A flat plastic sleeve, 29.1 mm high and 3.6 thick, carries cables and soft vacuum tubes and winds up like a clock spring as a robot turns. Its outer end must be held against a flat plastic pad, 44 × 10 mm and 3 thick. The pad has two holes for M3 screws, 18 mm either side of the sleeve's middle, and the screws come through from its far side. The sleeve must not creep at each turn, yet the tubes inside must stay open. The pull is only the band's own spring force. Make 300 a year for clean-room use.

The grip has to be firm but limited, whatever the fitter does with the hex key. So the clamp is a stiff bar with a groove, and its ends come to rest on the pad. The groove is 3.3 mm deep for a 3.6 mm sleeve, so the squeeze is always 0.3 mm and the tubes stay open. It is 29.3 mm wide and holds the sleeve over its whole height.

The bar is 44 × 10 × 8 mm, matching the pad, milled from flat 6061 bar. The full 8 mm at each end is tapped M3, so no loose nuts are needed. An M3 × 10 screw through the 3 mm pad engages 7 mm and does not stick out. The piece is tumbled, because a sharp groove edge would cut the sleeve.

CAD program (build123d, mm):

```python
"""Band clamp. Pinches the whole height of the sleeve against the pad, which lies on z = 0."""

from build123d import *

def side_by_side(widths, gap):
    """The middle of each, from the middle of the row."""
    steps = [width + gap for width in widths.values()]
    return {name: sum(steps[:k]) + (steps[k] - sum(steps)) / 2 for k, name in enumerate(widths)}


PITCH = {2.5: 0.45, 3: 0.5, 4: 0.7, 5: 0.8, 6: 1}
TAP_DRILL = {2.5: 2.05, 3: 2.5, 4: 3.3, 5: 4.2, 6: 5}
LARGE_CORE, SMALL_CORE, SENSOR_LEAD_D, TUBE_D = 2.5, 2, 2.5, 3  # a motor's lead is four single cores of 0.75 or 0.35 mm2, side by side
RIBBON = {"rotation limit -": SENSOR_LEAD_D, "rotation motor": LARGE_CORE, "left vacuum": TUBE_D, "left home": SENSOR_LEAD_D, "left motor": SMALL_CORE,
          "right motor": SMALL_CORE, "right home": SENSOR_LEAD_D, "right vacuum": TUBE_D, "rotation home": SENSOR_LEAD_D, "rotation limit +": SENSOR_LEAD_D}
RIBBON_WS = {name: d * (4 if name.endswith("motor") else 1) for name, d in RIBBON.items()}
PINCH = 0.3
CLAMP_T = 8
SKIN = 0.3  # the sleeve's walls
COIL_LINES = side_by_side({name: width for name, width in RIBBON_WS.items() if not name.startswith("rotation")}, SKIN)
COIL_T, COIL_H = TUBE_D + 2 * SKIN, sum(RIBBON_WS[name] + SKIN for name in COIL_LINES) + SKIN
BAND_CLAMP_L = 44
BAND_CLAMP_W = 10
BAND_CLAMP_SCREWS = [(0, -18), (0, 18)]
WAYS = {"+X": (1, 0, 0), "-X": (-1, 0, 0), "+Y": (0, 1, 0), "-Y": (0, -1, 0), "+Z": (0, 0, 1), "-Z": (0, 0, -1)}
CENTRE = [(0, 0)]
HOLES = []


def on(way, level, points=CENTRE):
    """Places on the face that looks that way; points give the other two coordinates in the order x, y, z."""
    k = "XYZ".index(way[1])
    return [Location(Plane((*p[:k], level, *p[k:]), x_dir=(0, 1, 0) if k == 0 else (1, 0, 0), z_dir=WAYS[way])) for p in points]


def block(x0, x1, y0, y1, z0, z1, mode=Mode.ADD):
    with Locations((x0, y0, z0)):
        Box(x1 - x0, y1 - y0, z1 - z0, align=Align.MIN, mode=mode)


def hole(kind, places, d, depth, mouth=0, **more):
    HOLES.extend(dict(kind=kind, place=p, d=d, depth=depth, mouth=mouth, **more) for p in places)
    with Locations(*places):
        Hole(d / 2, depth)
        if mouth:
            Cone(d / 2, mouth / 2, (mouth - d) / 2, align=(Align.CENTER, Align.CENTER, Align.MAX), mode=Mode.SUBTRACT)


def tapped(places, m, depth, through=False, mouth=0):
    """A thread of that depth; a blind one is drilled three pitches deeper."""
    hole("tap", places, m, depth, mouth, through=through)
    if not through:
        with Locations(*places):
            Hole(TAP_DRILL[m] / 2, depth + 3 * PITCH[m])


with BuildPart() as clamp:
    block(-BAND_CLAMP_W / 2, BAND_CLAMP_W / 2, -BAND_CLAMP_L / 2, BAND_CLAMP_L / 2, 0, CLAMP_T)
    block(-BAND_CLAMP_W / 2, BAND_CLAMP_W / 2, -COIL_H / 2 - 0.1, COIL_H / 2 + 0.1, 0, COIL_T - PINCH, Mode.SUBTRACT)
    tapped(on("-Z", 0, BAND_CLAMP_SCREWS), 3, CLAMP_T, through=True)

result = clamp.part
```
